This lid closes the cable wells on top of a servo motor and carries its power and brake connectors. Datum: the block's flat seat, z = 0 and upward, under the power connector's centre; y points forward.
- Block: 47 wide, y = −38 to 17.5. Lid screws M3 x 10 at (±20, −24) and (±20, −33.5).
- Seal: a 1 mm rubber gasket, to be clamped to 0.8.
- Power connector: flange 32 square, four M3 x 25 screws at (±13, ±13) that run on into the block. Solder cups reach 11 below the flange and must stay above the seat. O-ring 26 x 1.5 beneath; opening 24.
- Brake socket: M8, at (0, −27), with flats 7 apart; it must not turn when its plug is screwed on.
- The power flange sits no higher than z = 25.
- Both joints earth the metal parts. IP65.
- 20,000 a year.

Earthing and sealing share each joint, so metal has to meet metal while rubber is squeezed by a set amount. I put the gasket in a recess 0.8 mm deep, inside a bare rim 1.5 mm wide. Tightening the screws seats the rim, and between lid and block the gasket can be neither crushed nor left loose. Round the brake socket no metal stops it: the socket's collar clamps the gasket from below, over the open well, and the nut on top sets the squeeze. The nut's pitch is 1 mm, so it goes a fifth of a turn past contact, which takes the gasket from 1 to 0.8 mm, and thread locker keeps it there. Under the power connector metal stops the rubber again: the flange seats on the bare turret, and the O-ring lies in a groove 1.15 mm deep, with 23% squeeze.

The piece is die-cast in A380 with its holes cored. Milling is needed only on the two joint faces, the recess and the groove.

The lid is 3.5 mm thick. A turret about 35 mm square raises the power connector to z = 13, so its 11 mm solder cups end 2 mm above the seat. The connector's long screws pass through the turret and hold the lid's front as well, which therefore needs no screws of its own.

The brake socket's hole has two flats, 7.3 mm apart at the top, which stop the socket from turning. Draft opens the hole downward, the side from which the socket enters.

CAD program (CadQuery, mm):

```python
"""Connector base. Its rim seats bare on the block and the receptacle bare on its turret: that earths both, and sets the seals' squeeze."""

from math import radians, tan
import cadquery as cq

STOCK = 0.5  # on the machined faces of castings
CLEAR_M3 = 3.4
BODY_REAR = 100.5
GROOVE_DEPTH = 1.15
BLOCK_W = 47
BLOCK_END = 156
BLOCK_TOP, BASE_T, BASE_CORNER, BASE_SCREW_X, BASE_SCREW_Z = 68, 3.5, 2, 20, (142, 151.5)
TURRET_W, TURRET_TOP = 35, 81
POWER_Z = 118
POWER_PITCH = 26
POWER_WELL_D = 24
POWER_RING_D = 26
POWER_GROOVE_W = 2.5
SOCKET_Z = 145
BRAKE_SOCKET_D = 8
SOCKET_HOLE = 8.3
SOCKET_FLATS, SOCKET_DRAFT = 7, 3
GASKET_SET = 0.8
BASE_RIM = 1.5
RECESS_CORNER = 4.2
TURRET_H = TURRET_TOP - BLOCK_TOP
BLOCK_L, BLOCK_Y, SOCKET_Y = BLOCK_END - BODY_REAR, POWER_Z - (BODY_REAR + BLOCK_END) / 2, POWER_Z - SOCKET_Z
BASE_SCREWS = [(side * BASE_SCREW_X, POWER_Z - z) for z in BASE_SCREW_Z for side in (1, -1)]
RECESS_W, RECESS_L = BLOCK_W - 2 * BASE_RIM, BLOCK_L - 2 * BASE_RIM


def square(pitch):
    return [(x * pitch / 2, y * pitch / 2) for x in (1, -1) for y in (1, -1)]


def level(z, y=0):
    return cq.Workplane("XY", origin=(0, y, z))


def rounded(width, length, corner):
    return cq.Sketch().rect(width, length).vertices().fillet(corner)


def drafted_holes(points, mouth_r, end_r, height):
    return level(-STOCK).pushPoints(points).eachpoint(cq.Solid.makeCone(mouth_r, end_r, height))


def base_casting():
    """The lid of the connector block, with a turret for the power receptacle and a hole for the brake socket."""
    height = TURRET_H + 2 * STOCK
    plate = level(-STOCK, BLOCK_Y).placeSketch(rounded(BLOCK_W, BLOCK_L, BASE_CORNER)).extrude(BASE_T + STOCK, taper=2)
    turret = level(-STOCK).placeSketch(rounded(TURRET_W + 0.4, TURRET_W, BASE_CORNER + 0.5)).extrude(height, taper=2)
    root = cq.selectors.BoxSelector(
        (-TURRET_W / 2 - 0.5, -TURRET_W / 2, BASE_T - 0.01),
        (TURRET_W / 2 + 0.5, TURRET_W / 2 - 0.5, BASE_T + 0.01),
    )
    # Two flats in its hole keep the brake socket from turning
    mouth = SOCKET_HOLE + 2 * (BASE_T + STOCK) * tan(radians(SOCKET_DRAFT))
    socket = (
        level(-STOCK, SOCKET_Y)
        .placeSketch(cq.Sketch().circle(mouth / 2).rect(SOCKET_FLATS + mouth - BRAKE_SOCKET_D, 2 * mouth, mode="i"))
        .extrude(BASE_T + STOCK, taper=SOCKET_DRAFT)
    )
    return (
        plate.union(turret)
        .edges(root)
        .fillet(0.5)
        .cut(drafted_holes([(0, 0)], POWER_WELL_D / 2 + 0.7, POWER_WELL_D / 2, height))
        .cut(drafted_holes(square(POWER_PITCH), CLEAR_M3 / 2 + 0.4, CLEAR_M3 / 2, height))
        .cut(drafted_holes(BASE_SCREWS, CLEAR_M3 / 2 + 0.2, CLEAR_M3 / 2, BASE_T + STOCK))
        .cut(socket)
    )


base = base_casting().intersect(level(0).box(2 * BLOCK_W, 2 * BLOCK_L, TURRET_H, centered=(True, True, False)))

# Recess for the gasket and groove for the O-ring
recess = level(0, BLOCK_Y).placeSketch(rounded(RECESS_W, RECESS_L, RECESS_CORNER)).extrude(GASKET_SET)
groove = (
    level(TURRET_H)
    .circle(POWER_RING_D / 2 + POWER_GROOVE_W)
    .circle(POWER_RING_D / 2)
    .extrude(-GROOVE_DEPTH)
)

result = base.cut(recess).cut(groove)
```
